- The head of a toy robot, with neck and visor. A child plugs it on and pulls it off, and may lift the toy by it.
- Datum: centre of the neck's foot; x across, y back, z up the neck.
- Two ABS pegs enter from below at x ±7 mm: 6.5 mm in diameter at the foot, narrowing 0.6° a side, 10 mm long. Each has a sprung barb on its front flank, 2.8 mm wide and about 0.4 mm proud, whose back starts at z 8.
- The neck leans 19° forward, but the robot should look straight ahead.
- Top at most 40 mm above the foot; arms swing past at x ±26 mm.
- Little mass, as it sits highest on a toy that rocks.
- Lifting load 1.7 N; falls from 0.75 m.
- 60,000 a year.

Sockets, neck and catches all lie along z, so the ABS head is drawn from its mould that way. The head itself is set at 19° to the neck, which brings its gaze level.

The neck is 23.6 × 11.2 mm at the foot and leaves 2.3 mm of wall in front of and behind each socket. The sockets start at 6.6 mm and share the pegs' taper, so they seat snugly only at the end of the push.

The barbs need a ledge, which would normally call for a slide. Instead, one of the slots in the head's top runs down the neck in two places and stops at z 8. The barbs spring out over that floor.

The other slots core the solid: those 2 mm wide from above, those 2.4 mm wide from above and below. They save mass, lessen sink marks and look like louvres. A sink may still show on the back, where 4.4 mm of solid ABS stands behind the last slot, and up to 7.4 mm below the slot's floor, from the neck's cores to the back. That slot must be widened backward by 2 mm, and the added width sunk to 2 mm above the head's underside; this would leave 2.4 mm at the back. The visor is a 2 mm shell.

The part in FreeCAD (millimetres):

```python
"""Head."""

import math
import FreeCAD as App
import Part
from FreeCAD import Vector

DRAFT = 0.6  # degrees, on every face along a mould's pull
GAP = 0.1  # between mouldings that lie side by side
LEAD_IN = 0.4
LEAN = 19  # degrees, by which the neck leans forward
PEG_D = 6.5
PEG_L = 10
PEG_SPAN = 14
LATCH_AT = 8
LATCH_W = 2.8
NECK_W, NECK_T, NECK_L, NECK_FLARE, NECK_CORNER_R, NECK_R = 23.6, 11.2, 19.9, 1, 4.6, 0.6
HOOD_W, HOOD_H, HOOD_DROP, FACE_Y, HOOD_BACK = 33, 15.4, 0.4, -21.4, -9.2
CASE_W, CASE_H, CASE_RISE, CASE_BACK = 23.6, 9.4, 0.4, 9.6
VISOR_WALL, VISOR_SIDE, VISOR_TIP = 2, 26, 31.8
VISOR_R, VISOR_ROOT_R, VISOR_SIDE_R, VISOR_TIP_R, VISOR_BLEND_R = 0.7, 0.8, 1.5, 1.2, 1.2
HOOD_BACK_R, CASE_BACK_R = 1, 2
HOOD_SLOTS, HOOD_SLOT_L, HOOD_SLOT_W = (-16.8, -12.3), 27.6, 2.4
CASE_SLOTS, CASE_SLOT_L, CASE_SLOT_W, SLOT_WEB = (-7.2, -3.4, 0.4, 4.2), 20, 2, 1.6
NECK_CORE_L, NECK_CORE, NECK_POCKET = 16.2, ((-2, 2), (-1.4, 2.2)), (4, 7)
FAR = 150  # past every piece


def tan(degrees):
    return math.tan(math.radians(degrees))


def outline(corners, z=0):
    """A closed wire through corners (x, y), or (x, y, radius) where it is rounded."""
    points = [Vector(corner[0], corner[1], z) for corner in corners]
    bends = []
    for i, corner in enumerate(corners):
        point = points[i]
        if len(corner) == 2:
            bends.append([point])
            continue
        radius = corner[2]
        to_last = (points[i - 1] - point).normalize()
        to_next = (points[(i + 1) % len(points)] - point).normalize()
        inward = (to_last + to_next).normalize()
        half = to_last.getAngle(to_next) / 2
        reach = radius / math.tan(half)
        bends.append([point + to_last * reach,
                      point + inward * (radius / math.sin(half) - radius),
                      point + to_next * reach])
    edges = []
    for bend, following in zip(bends, bends[1:] + bends[:1]):
        if len(bend) == 3:
            edges.append(Part.Arc(*bend).toShape())
        edges.append(Part.LineSegment(bend[-1], following[0]).toShape())
    return Part.Wire(edges)


def block(xs, ys, zs):
    """A block between two x, two y and two z, narrowing by the draft angle from the first z to the second."""
    height = abs(zs[1] - zs[0])
    inset = height * tan(DRAFT)
    x, y = (xs[1] - xs[0]) / 2, (ys[1] - ys[0]) / 2
    wedge = Part.makeWedge(-x, 0, -y, -y + inset, -x + inset, x, height, y, y - inset, x - inset)
    wedge.Placement = App.Placement(Vector(sum(xs) / 2, sum(ys) / 2, zs[0]),
                                    App.Rotation(Vector(1, 0, 0), 90 if zs[1] > zs[0] else -90))
    return wedge


def across(corners, half):
    """A side view (y, z), drawn straight to both sides."""
    side = Part.Face(outline(corners))
    side.Placement = App.Placement(Vector(-half, 0, 0), App.Rotation(Vector(1, 1, 1), 120))  # x to y, y to z
    return side.extrude(Vector(2 * half, 0, 0))


def beyond(point, normal):
    """All the room on the normal's side of a plane."""
    room = Part.makeBox(2 * FAR, 2 * FAR, FAR, Vector(-FAR, -FAR, 0))
    room.Placement = App.Placement(point, App.Rotation(Vector(0, 0, 1), normal))
    return room


def back_edges(shape):
    """The edges of the hindmost flat face."""
    flats = [face for face in shape.Faces if isinstance(face.Surface, Part.Plane)]
    return max(flats, key=lambda face: face.CenterOfMass.y).Edges


def about(middle, size):
    return middle - size / 2, middle + size / 2


def socket(length):
    """The bore for one of the pegs, up from its mouth; peg and bore have the same taper."""
    radius = (PEG_D + GAP) / 2
    throat = radius - LEAD_IN * tan(DRAFT)
    mouth = Part.makeCylinder(radius + LEAD_IN, LEAD_IN, Vector(0, 0, -LEAD_IN))
    lead_in = Part.makeCone(radius + LEAD_IN, throat, LEAD_IN)
    bore = Part.makeCone(throat, radius - length * tan(DRAFT), length - LEAD_IN, Vector(0, 0, LEAD_IN))
    return mouth.fuse(lead_in).fuse(bore)


GAZE = App.Placement(Vector(0, 0, NECK_L), App.Rotation(Vector(1, 0, 0), 90 - LEAN))  # Z looks ahead, and is level when the neck leans


def gaze_point(ahead, above):
    point = GAZE.multVec(Vector(0, above, ahead))
    return point.y, point.z


def gaze_bar(width, high, rise, start, end):
    """A bar of stadium section along the gaze."""
    r = high / 2
    x = width / 2 - r
    low, top = rise - r, rise + r
    section = Part.Wire([
        Part.LineSegment(Vector(-x, low, start), Vector(x, low, start)).toShape(),
        Part.Arc(Vector(x, low, start), Vector(x + r, rise, start), Vector(x, top, start)).toShape(),
        Part.LineSegment(Vector(x, top, start), Vector(-x, top, start)).toShape(),
        Part.Arc(Vector(-x, top, start), Vector(-x - r, rise, start), Vector(-x, low, start)).toShape(),
    ])
    bar = Part.Face(section).extrude(Vector(0, 0, end - start))
    bar.Placement = GAZE
    return bar


def head_level(y):
    """The height of the head's middle line, so far back."""
    return NECK_L - y * tan(LEAN)


def head_bar(width, high, rise, back, radius):
    """A level bar of stadium section, whose rounded back leans with the neck."""
    bar = gaze_bar(width, high, rise, -VISOR_TIP - high, VISOR_TIP + high)
    bar = bar.cut(beyond(Vector(0, back, head_level(back)), Vector(0, 1, tan(DRAFT))))
    return bar.makeFillet(radius, back_edges(bar))


def visor_line():
    """The head's front in side view, from its middle line ahead of the face to over the visor's tip."""
    brim = HOOD_H / 2 - HOOD_DROP
    return [gaze_point(VISOR_SIDE, 0), gaze_point(VISOR_TIP, brim - VISOR_WALL), gaze_point(VISOR_TIP, brim + 1)]


def face_point(z):
    """A point of the face in side view; the face hangs a little over, clear of the pull."""
    return FACE_Y + (head_level(FACE_Y) - z) * tan(2 * DRAFT), z


def visor_shade():
    """The room under the visor."""
    shade = gaze_bar(HOOD_W - 2 * VISOR_WALL, HOOD_H - 2 * VISOR_WALL, -HOOD_DROP, 0, FAR / 3)
    shade = shade.common(across([face_point(0), face_point(FAR / 3), (-FAR / 3, FAR / 3), (-FAR / 3, 0)], HOOD_W))
    return shade.makeFillet(VISOR_BLEND_R, back_edges(shade))


def latch_windows():
    """One louvre runs on down the neck in two places, and leaves a ledge in each socket for a peg's barb."""
    y = CASE_SLOTS[1]
    return [block(about(x, LATCH_W + 1), about(y, CASE_SLOT_W), (head_level(y) + CASE_H, LATCH_AT)) for x in about(0, PEG_SPAN)]


def make_hood():
    hood = head_bar(HOOD_W, HOOD_H, -HOOD_DROP, HOOD_BACK, HOOD_BACK_R)
    side, tip, over = visor_line()
    hood = hood.common(across([face_point(0), (*face_point(head_level(FACE_Y)), VISOR_ROOT_R), (*side, VISOR_SIDE_R),
                               (*tip, VISOR_TIP_R), over, (0, over[1]), (0, 0)], HOOD_W))
    hood = hood.makeFillet(VISOR_R, [edge for edge in hood.Edges
                                     if edge.CenterOfMass.y < FACE_Y + 1 and edge.Length < HOOD_W - HOOD_H + GAP])
    return hood.cut(visor_shade())


def make_neck():
    sections = []
    for z in (0, NECK_L + NECK_T):
        spread = z * tan(NECK_FLARE)
        x, y, radius = NECK_W / 2 + spread, NECK_T / 2 + spread, NECK_CORNER_R + spread
        sections.append(outline([(-x, -y, radius), (x, -y, radius), (x, y, radius), (-x, y, radius)], z))
    neck = Part.makeLoft(sections, True, True)
    neck = neck.cut(beyond(GAZE.multVec(Vector(0, CASE_RISE, 0)), GAZE.Rotation.multVec(Vector(0, 1, 0))))
    ends = sorted(neck.Faces, key=lambda face: face.CenterOfMass.z)
    return neck.makeFillet(NECK_R, ends[0].Edges + ends[-1].Edges)


def make_head():
    head = head_bar(CASE_W, CASE_H, CASE_RISE, CASE_BACK, CASE_BACK_R)
    head = head.cut(beyond(Vector(0, HOOD_BACK - 1, 0), Vector(0, -1, 0)))
    head = head.fuse(make_hood()).fuse(make_neck())
    cores = []
    # Louvres core the head from above and below
    for y in HOOD_SLOTS:
        for way in (1, -1):
            cores.append(block(about(0, HOOD_SLOT_L), about(y, HOOD_SLOT_W),
                               (head_level(y) + way * HOOD_H, head_level(y) + way * SLOT_WEB / 2)))
    for y in CASE_SLOTS:
        cores.append(block(about(0, CASE_SLOT_L), about(y, CASE_SLOT_W),
                           (head_level(y) + CASE_H, head_level(y) - SLOT_WEB / 2)))
    for x in about(0, PEG_SPAN):
        cores.append(socket(PEG_L + LEAD_IN).translated(Vector(x, 0, 0)))
        cores.append(block(*NECK_CORE, (PEG_L, NECK_CORE_L)).translated(Vector(x, 0, 0)))
    cores += latch_windows()
    cores.append(block(about(0, NECK_POCKET[0]), about(0, NECK_POCKET[1]), (0, NECK_CORE_L)))
    for core in cores:
        head = head.cut(core)
    return head.removeSplitter()


result = make_head()
Part.show(result)
```
